A robot's knee is turned by a drive higher in the thigh, and this rod joins the two. It connects a pin on the drive's crank with a pin on the shin, 122 mm below; both are 12 mm in diameter and take wrapped bushes, 14 mm outside and 8 mm long. The drive pushes and pulls with up to 6.3 kN.

Both pins circle at a radius of 36 mm, the lower one about the knee's axis, and the rod stays upright. As the knee bends through 130°, the lower pin swings from 65° below the level, behind the knee, to 65° above. The thigh's rear wall stands in the way: between 56 and 79.9 mm above the knee's axis, its inside is only 26 mm behind that axis. The slot in the shin is 10.5 mm wide. 60 are needed a year.

Halfway through the bend the pins stand 36 mm behind the knee, yet the thigh's wall begins at 26. A straight rod would cut through it, so I bow this one forward: its middle runs 20 mm in front of the line between the pins, and its rear edge then passes the wall with 1 mm to spare. The shoulder under the upper eye has to clear the wall's top edge too. With the rear hollows centred 41 mm from the level of their pins, it would do so by less than 0.1 mm; ordinary milling may put the wall 0.2 mm out, and some rods would rub. So I centre both hollows 2 mm nearer their eyes, at (19, 39) and (19, 83). This gap is then smallest with the knee bent about 20°, at 1.2 mm, and a wall that is 0.2 mm out still leaves 1 mm. The rod's necks are 15 mm wide and see about 390 MPa at 6.3 kN, which tempered 42CrMo4 bears.

The bow costs bending. The middle is 18 mm wide and 8 thick. At 6.3 kN it sees 6,300 / 144 = 44 MPa from the direct force and 126,000 / 432 = 292 from the offset, about 335 MPa together. That calls for tempered 42CrMo4.

Milled from plate, the rod is flat and as thick as its bushes are long, which leaves 2.5 mm free in the shin's slot. The eyes have a radius of 11 mm, so 4 mm of steel surrounds each bush. Both seats are reamed in one set-up, which keeps them parallel and 122 mm apart.

CAD program (build123d, mm):

```python
"""Knee link. Bowed forward, to stay inside the thigh's back.

Origin on the lower pin's axis, at one face of the rod; y points up to the other pin, x backward.
"""

import math
from build123d import *

BUSH_BORE = 12
KNEE_UNIT_Z = 122
KNEE_PIN = BUSH_BORE
LINK_Y = (19, 27)
CUT = Mode.SUBTRACT
X, Y, Z = Vector(1, 0, 0), Vector(0, 1, 0), Vector(0, 0, 1)
WAYS = {"x": X, "y": Y, "z": Z}


def level(axis, at):
    """The sketch plane across an axis. Its coordinates are (y, z), (x, z) or (x, y)."""
    return {"x": Plane.YZ.offset(at), "y": Plane.XZ.offset(-at), "z": Plane.XY.offset(at)}[axis]


def outline(corners, chamfer=False):
    """A face through (u, v) corners; a third number is the corner's radius, or its chamfer."""
    spots, ends = [Vector(*c[:2]) for c in corners], []
    for k, c in enumerate(corners):
        p, size = spots[k], c[2] if len(c) > 2 else 0
        a, b = (spots[k - 1] - p).normalized(), (spots[(k + 1) % len(spots)] - p).normalized()
        half = math.radians(a.get_angle(b)) / 2
        back = size if chamfer or not size else size / math.tan(half)
        crown = p + (a + b).normalized() * (size / math.sin(half) - size) if size and not chamfer else None
        ends.append((p + a * back, crown, p + b * back))
    edges = []
    for (start, crown, end), following in zip(ends, ends[1:] + ends[:1]):
        if (end - start).length > 1e-6:
            edges.append(Edge.make_three_point_arc(start, crown, end) if crown is not None else Edge.make_line(start, end))
        if (following[0] - end).length > 1e-6:
            edges.append(Edge.make_line(end, following[0]))
    return Face(Wire(edges))


def belt(wheels):
    """The face inside a belt laid anticlockwise round (u, v, radius); a negative radius makes a hollow, 0 a corner."""
    runs, edges = [], []
    for (u, v, r), (p, q, s) in zip(wheels, wheels[1:] + wheels[:1]):
        angle = math.atan2(q - v, p - u) - math.acos((r - s) / math.hypot(p - u, q - v))
        out = Vector(math.cos(angle), math.sin(angle))
        runs.append((Vector(u, v) + out * r, Vector(p, q) + out * s))
    for k, (start, end) in enumerate(runs):
        if wheels[k][2]:
            edges.append(Edge.make_tangent_arc(runs[k - 1][1], runs[k - 1][1] - runs[k - 1][0], start))
        edges.append(Edge.make_line(start, end))
    return Face(Wire(edges))


def prism(faces, axis, start, end, mode=Mode.ADD):
    """Extrudes a sketch, or a list of them, along an axis from one level to another."""
    faces = faces if isinstance(faces, list) else [faces]
    extrude([level(axis, min(start, end)) * f for f in faces], amount=abs(end - start), dir=WAYS[axis], mode=mode)


def seat(at, out, across=None):
    """A place on a face, its z pointing out of the work: holes and their screws share it."""
    return Location(Plane(at, x_dir=across, z_dir=out))


def seats(points, axis, at, way=1):
    return [seat(level(axis, at).from_local_coords(p), WAYS[axis] * way) for p in points]


def sink(places, profile):
    tool = Solid.revolve(Plane.XZ * outline([(0, profile[0][1]), *((d / 2, z) for d, z in profile), (0, profile[-1][1])]), 360, Axis.Z)
    add([p * tool for p in places], mode=CUT)


def holes(places, d, depth, above=0):
    sink(places, [(d, above), (d, -depth)])


t = LINK_Y[1] - LINK_Y[0]
with BuildPart() as piece:
    prism(belt([(0, 0, 11), (19, 39, -30), (19, KNEE_UNIT_Z - 39, -30), (0, KNEE_UNIT_Z, 11), (1, KNEE_UNIT_Z - 42, 30), (1, 42, 30)]), "z", 0, t)  # the rear hollows reach close to the eyes, to clear the wall's top edge
    holes(seats([(0, 0), (0, KNEE_UNIT_Z)], "z", t), KNEE_PIN + 2, t)

result = piece.part
```
